- Closes the aileron servo's pocket in the underside of a drone's starboard wing, and keeps the servo seated.
- Datum, mm: the servo shaft's axis at the case's output face; x aft, s inboard along the shaft, d down from the case's middle plane.
- Wing recess: x −30.2 to 4.7, s 0 to 29.2, with its floor at d 4. The wing's lower surface, slightly curved, lies about 8.1 down at the forward screw and 7.2 at the inboard one.
- Servo case: x −20 to 4, s 0 to 20, d −4 to 4.
- Its two lugs, 5.6 wide and 1.2 thick, lie at d 0, with 2.2 holes at x −25.5, s 4.5 and x −17, s 24.5. M2 threads, 3 long, wait behind them from d −0.6, with 1 more for the screws' tips.
- Stall torque of 0.5 N m loads the two lugs with about 24 N together.
- Must lie flush in the airflow; rain, −10 to 40 °C.
- Removed for servo changes. 60 a year.

The same two screws can close the pocket and fix the servo. Two 5.2 mm bosses reach from the cover to the lugs' lower faces at d 0.6. Tightening the M2 screws clamps each lug between its boss and the thread behind it, so the 24 N doesn't rest on the thin cover plate. If the whole plate met the recess's floor and the servo case at d 4 just as the bosses meet the lugs, a sintered boss 0.2 mm short would leave its lug loose. So the plate stands 0.4 mm clear of both, forward of the shaft's axis. Only the strip aft of the axis can touch, and the plate tips about it until both bosses bear. The gap also takes up a new servo's slightly thinner lugs, so a servo change needs no fitting. The bosses thereby set the plate's height: if both are 0.2 mm short, its forward edge lies 0.2 to 0.4 mm below the wing's surface; if they are too long, they are filed until the plate is flush.

The outside is cut from the wing's own surface and continues its curve. The screw heads follow it: with both countersunk to d 6.3, the forward one would lie 1.8 mm below the surface and the inboard one 0.9 mm. Their countersinks are at d 7.8 and 6.9. The surface slopes by 0.5 mm across a head, so this brings each head's aft edge level with it and leaves the middle 0.3 mm below. The forward screw is an M2 × 12 and the inboard one an M2 × 10, which reach 3 and 2.5 mm into their threads. The inside is flat at d 4.4, which leaves about 3.7 and 2.8 mm of material at the screws. The strip aft of the shaft's axis stays at d 4 and is 0.85 mm thick at the aft edge, where the gap would leave only 0.45 mm.

The plate measures 34.5 × 28.8 mm and has 0.2 mm of clearance at each edge of the recess. Sintered PA12 suits the curved face and the bosses, and is painted.

The model, in FreeCAD:

```python
"""Servo cover right, in its place on the drone: x aft from the nose, y to starboard, z up from the floor.
The brief's datum is the frame AILERON_SERVO: its x is the brief's x, its y is d, and its -z is s."""

import math

import FreeCAD as App
import Part
from FreeCAD import Vector

EDGE = 0.9  # thickness of trailing edges
WING_FOIL = (0.12, 0.04, EDGE)  # thickness, camber, trailing edge
WING = [(125, 470, 728, 220, 201), (832, 554, 740, 220, 208)]
PANEL_Y = 480
TIP_Y = WING[1][0]
END_GAP = 1.5  # beyond a control surface, which grows more in the heat than the panel on its carbon spar
AILERON_Y, AILERON_HINGE = (534, TIP_Y - END_GAP), 0.826  # ends; hinge as a part of the chord


def between(rows, at):
    """The row at that station, on a straight line through the two rows."""
    a, b = rows
    t = (at - a[0]) / (b[0] - a[0])
    return (at, *(a[j] + (b[j] - a[j]) * t for j in range(1, len(a))))


def block(x0, x1, y0, y1, z0, z1):
    return Part.makeBox(x1 - x0, y1 - y0, z1 - z0, Vector(x0, y0, z0))


def post(d, z0, z1):
    return Part.makeCylinder(d / 2, z1 - z0, Vector(0, 0, z0))


def turned(*outline):
    """A solid of revolution about z from (radius, z) corners."""
    points = [Vector(r, 0, z) for r, z in outline]
    face = Part.Face(Part.makePolygon(points + points[:1]))
    return face.revolve(Vector(0, 0, 0), Vector(0, 0, 1), 360)


def placed(shape, at):
    return shape.transformed(at.toMatrix())


def closed(points):
    """An aerofoil's outline: one curve round the nose and a straight trailing edge."""
    curve = Part.BSplineCurve()
    curve.interpolate(Points=points, Parameters=[float(k) for k in range(len(points))])
    return Part.Wire([curve.toShape(), Part.LineSegment(points[-1], points[0]).toShape()])


def foil_at(row, foil, u, side=0):
    """The point at u of the chord on a section's upper face (side 1), lower face (-1) or camber line (0)."""
    (y, x0, x1, z0, z1), (thick, camber, edge) = row, foil
    s = math.sqrt(u) * (side or 1)
    v = s * s
    half = 5 * thick * (0.2969 * abs(s) - 0.126 * v - 0.3516 * v ** 2 + 0.2843 * v ** 3 - 0.1036 * v ** 4) * (x1 - x0) + edge / 2 * v
    arch = camber * ((0.8 * v - v * v) / 0.16 if v < 0.4 else (0.2 + 0.8 * v - v * v) / 0.36) * (x1 - x0)
    return Vector(x0 + (x1 - x0) * v, y, z0 + (z1 - z0) * v + arch + math.copysign(half, s) * abs(side))


def chord_parts():
    """(u, side) from the upper trailing edge round the nose to the lower one."""
    return [((1 - math.cos(k / 14 * math.pi * 0.75)) / (1 - math.cos(math.pi * 0.75)), 1 if k >= 0 else -1) for k in range(14, -15, -1)]


def foil_points(row, foil):
    return [foil_at(row, foil, u, side) for u, side in chord_parts()]


def panel(rows, foil, y0, y1):
    """A lifting surface between two span stations."""
    return Part.makeLoft([closed(foil_points(between(rows, y), foil)) for y in (y0, y1)], True, True)


SERVO_T = 8
SERVO_BACK = 2.7
SERVO_LUG = (5.6, 1.2)
COVER, COVER_SCREWS, COVER_HEADS = (-30, 4.5, -29), ((-25.5, -4.5), (-17, -24.5)), (7.8, 6.9)  # along the chord and along the hinge; each head, below the servo's middle
COVER_GAP = 0.4  # from the plate to the recess's floor and the servo, forward of the shaft, so that the bosses clamp the lugs


def countersink(d, depth):
    """For an ISO 10642 head that is flush with z = 0."""
    return turned((0, 3), (1.12 * d + 0.02, 3), (1.12 * d + 0.02, 0), (d / 2 + 0.2, -0.62 * d + 0.18), (d / 2 + 0.2, -depth), (0, -depth))


def hinge_frame(rows, foil, u, y):
    """z outward along the hinge line, x aft."""
    row = between(rows, y)
    centre = foil_at(row, foil, u)
    aft = (centre - foil_at(row, foil, u - 0.08)).normalize()
    way = (foil_at(rows[1], foil, u) - foil_at(rows[0], foil, u)).normalize()
    x = (aft - way * aft.dot(way)).normalize()
    return App.Placement(centre, App.Rotation(x, way.cross(x), way, "ZXY"))


AILERON = (WING, WING_FOIL, AILERON_HINGE)
AILERON_SERVO = hinge_frame(*AILERON, AILERON_Y[0] - SERVO_BACK)
COVER_SCREW_AT = [
    AILERON_SERVO * App.Placement(Vector(x, head, z), App.Rotation(Vector(0, 0, 1), Vector(0, 1, 0)))
    for (x, z), head in zip(COVER_SCREWS, COVER_HEADS)
]  # +y of the servo points down


def cover_room():
    x0, x1, z0 = COVER
    return placed(block(x0, x1, SERVO_T / 2, 20, z0, -0.2), AILERON_SERVO)


def servo_cover():
    """Its two screws pass through the servo's lugs, and its bosses clamp them."""
    cover = panel(WING, WING_FOIL, PANEL_Y, TIP_Y).common(cover_room())
    cover = cover.cut(placed(block(COVER[0] - 1, 0, SERVO_T / 2 - 1, SERVO_T / 2 + COVER_GAP, COVER[2] - 1, 1), AILERON_SERVO))
    bosses = [placed(post(SERVO_LUG[0] - 0.4, SERVO_LUG[1] / 2 - head, -1), at) for at, head in zip(COVER_SCREW_AT, COVER_HEADS)]
    cover = cover.multiFuse(bosses).removeSplitter()
    for at, head in zip(COVER_SCREW_AT, COVER_HEADS):
        cover = cover.cut(placed(countersink(2, head), at))  # right through the bosses
    return cover.removeSplitter()


result = servo_cover()
Part.show(result)
```
